This upright, one of a pair centred at y ±64, carries the lift pivot and cylinder anchor of a tracked machine's working head. With x forward and z from the ground, it stands on a deck at z 199 against a front plate at x 547, takes an M16 pivot bolt at (550, 385) whose sleeve seats on its outer face, supports the anchor's 90 mm long base plate at z 466 about x 455, lets a 30 mm square tube through at (445, 450), and meets a shaft bearing's plate at x 380, z 333 to 437. In a 3 g jolt the cylinder pulls the pair forward with 12 kN at z 523 while the pivots push back, each with 6.3 kN acting 21 mm outside the upright's middle; the space between a shaft guard and the swinging arms is y 56 to 70, and 600 are needed a year.

In its own plane the upright is wide and hardly stressed. The hard case is the pivot load, which acts 21 mm off its middle and twists the nose sideways with 6,300 × 0.021 = 132 N m.

About 90 mm of height remains beside the pivot hole. In 12 mm plate that gives 90 × 12² / 6 = 2,160 mm³ and 61 MPa. At 6 mm it would be four times as much. Twelve also fits the 14 mm gap, and S355 leaves reserve for blows on the head.

The profile is laser-cut in one piece. Its foot is 167 mm long for the weld to the deck, and its nose reaches 26 mm ahead of the pivot. A notch 30.4 mm wide, open at the top, lets the square tube drop in before welding. An 80 × 100 mm window with 20 mm corners lightens the lower part.

The part in build123d (millimetres):

```python
"""Tower, drawn in side view: x is forward as in the brief, y is the height above the ground, and the thickness lies along z, half to each side of 0."""

from math import acos, sin, tan
from build123d import *

CROSS_TUBE = (60, 40)
CROSS_TUBE_Z = 135
RAIL = 40
RAIL_X = (-440, 547)
RAIL_TOP = CROSS_TUBE_Z + CROSS_TUBE[1] / 2 + RAIL
DECK_T = 4
DECK_Z = RAIL_TOP + DECK_T
UPPER_TUBE = 30
UPPER_Z = 450
TOWER_T = 12
TOWER_X = 380
TOWER_TOP = 466
BRIDGE_T = 15
LUG_H = 42
KNOBS = ((-50, UPPER_Z), (445, UPPER_Z))
CRANK_Z = 385
PIVOT = (550, CRANK_Z)
ANCHOR = (455, TOWER_TOP + BRIDGE_T + LUG_H)
CLEAR = {4: 4.5, 5: 5.5, 6: 6.6, 8: 9, 10: 11, 12: 12.5, 16: 16.5}


def rounded_edges(points, closed=True):
    """Lines through corners (x, y) or (x, y, radius)."""
    count, stops = len(points), []
    for k, (x, y, *radius) in enumerate(points):
        corner = Vector(x, y)
        if not radius or not radius[0] or (not closed and k in (0, count - 1)):
            stops.append((corner,))
            continue
        back, ahead = ((Vector(*points[i % count][:2]) - corner).normalized() for i in (k - 1, k + 1))
        half = acos(back.dot(ahead)) / 2
        run, rise = radius[0] / tan(half), radius[0] / sin(half) - radius[0]
        stops.append((corner + back * run, corner + (back + ahead).normalized() * rise, corner + ahead * run))
    edges = []
    for k, stop in enumerate(stops):
        if len(stop) == 3:
            edges.append(Edge.make_three_point_arc(*stop))
        following = stops[(k + 1) % count][0]
        if (closed or k < count - 1) and (following - stop[-1]).length > 1e-6:
            edges.append(Edge.make_line(stop[-1], following))
    return edges


def outline(points):
    face = Face(Wire(rounded_edges(points)))
    return face if face.normal_at().Z > 0 else -face


def holes(points, d):
    with Locations(*points):
        Circle(d / 2, mode=Mode.SUBTRACT)


def windows(points, width, height, radius):
    with Locations(*points):
        RectangleRounded(width, height, radius, mode=Mode.SUBTRACT)


x, z = PIVOT
with BuildPart() as part:
    with BuildSketch():
        add(outline([(TOWER_X, DECK_Z), (RAIL_X[1], DECK_Z), (RAIL_X[1], z - 65, 10), (x + 26, z - 30, 20), (x + 26, z + 22, 25), (ANCHOR[0] + 50, TOWER_TOP), (TOWER_X + 28, TOWER_TOP), (TOWER_X, TOWER_TOP - 24)]))
        with Locations((KNOBS[1][0], TOWER_TOP)):
            Rectangle(UPPER_TUBE + 0.4, 2 * (TOWER_TOP - UPPER_Z) + UPPER_TUBE, mode=Mode.SUBTRACT)
        holes([PIVOT], CLEAR[16])
        windows([(ANCHOR[0], 285)], 80, 100, 20)
    extrude(amount=TOWER_T / 2, both=True)

result = part.part
```
